Two identical rings, one ahead of the other, each hold a wave plate 12.5 mm across and 2 mm thick in a 6 mm laser beam; each is turned by hand to any angle, without coming off, and then locked. The rear ring sits on a spigot 15.9 mm across that stands 6 mm ahead of a flat shoulder and has a groove 3.4 mm wide and 15 mm across, centred 3 mm from the shoulder, and since the front ring sits on the rear one, each ring must offer the same spigot at its own front. The plates must stand 1° askew so that reflections miss the laser, the pair has 32 mm of length from the first shoulder and 33 mm of radius to a supply module, and 2,000 rings a year must survive 15 g in shipping and work in clean-room air.

Because each ring carries the next, one design needs a socket behind and a spigot in front. The socket is 16 mm across, which leaves 0.1 mm of play for turning, half of it taken up by the anodising, and 6.5 mm deep, so the shoulders meet before the spigot bottoms.

An M3 set screw 3 mm from the rear face enters the groove. Slackened by a quarter turn, it lets the ring turn but not come off; tightened, it locks it. A whole turn backs it out by 0.5 mm, which clears the 0.45 mm deep groove and frees the ring. The 24 mm outside gives it 4 mm of thread and hides a 4 mm long screw.

The plate lies in the solid middle of the ring, on a seat 9.5 mm from the rear face. That keeps it 3 mm from the screw and 1.4 mm from the spigot behind. The 9.8 mm bore clears the beam and leaves a ledge 1.4 mm wide. Two rings take 11 + 11 + 6 = 28 mm.

The ring is turned from 6061-T6; only the seat, tilted 1°, is milled. It is hard anodised black.

CAD program (OpenSCAD, mm):

```openscad
// Plate ring. The plate lies in the thick of the ring, clear of where set screws bear.

$fn = 96;

GLUE = 0.1;
BARREL_BORE = 9.8;
SPIGOT_D = 16;
SPIGOT = 6;
OPTIC_D = 12.5;
RING_D = 24;
RING_WIDTH = 11;
PLATE_SEAT = 9.5;
TRACK_D = 15;
TRACK = 3.4;
SLIP = 0.1;  // the hard anodising takes half of this play
SKEW = 1;  // the plate stands so many degrees askew, and its reflections miss the laser

// A round piece from its outside and its bore, both as [diameter, z] from the same end.
module turned(outside, inside) {
    bore = [for (i = [len(inside) - 1 : -1 : 0]) inside[i]];
    rotate_extrude()
        polygon([for (p = concat(outside, bore)) [p[0] / 2, p[1]]]);
}

// What a groove between two heights takes from a round piece.
module groove(ends, d) {
    translate([0, 0, ends[0]])
        rotate_extrude()
            translate([d / 2, 0])
                square([d / 2, ends[1] - ends[0]]);
}

// A rim, and ahead of it the spigot that a wave plate ring turns on.
function nose(shoulder, d) =
    let (tip = shoulder + SPIGOT, fit = SPIGOT_D - SLIP)
    [[d - 0.6, 0], [d, 0.3], [d, shoulder - 0.3], [d - 0.6, shoulder],
     [fit, shoulder], [fit, tip - 0.5], [fit - 1, tip]];

// The ends of a spigot's groove, where the tips of set screws keep two pieces together while they are adjusted.
function track(shoulder) = [for (s = [-1, 1]) shoulder + (SPIGOT + s * TRACK) / 2];

// The way of a set screw out from the axis, so many degrees from the top.
module radial(z, turn = 0) {
    translate([0, 0, z])
        rotate([0, 0, turn])
            rotate([-90, 0, 0])
                children();
}

RING_SOCKET = [[SPIGOT_D + 1, 0], [SPIGOT_D, 0.5], [SPIGOT_D, SPIGOT + 0.5], [BARREL_BORE, SPIGOT + 0.5]];

module plate_bed() {
    translate([0, 0, PLATE_SEAT])
        rotate([180 + SKEW, 0, 0])
            children();
}

module ring() {
    difference() {
        turned(nose(RING_WIDTH, RING_D), concat(RING_SOCKET, [[BARREL_BORE, RING_WIDTH + SPIGOT]]));
        groove(track(RING_WIDTH), TRACK_D);
        plate_bed()
            cylinder(h = SPIGOT, d = OPTIC_D + GLUE);
        radial(SPIGOT / 2)
            cylinder(h = RING_D, d = 3);
    }
}

ring();
```
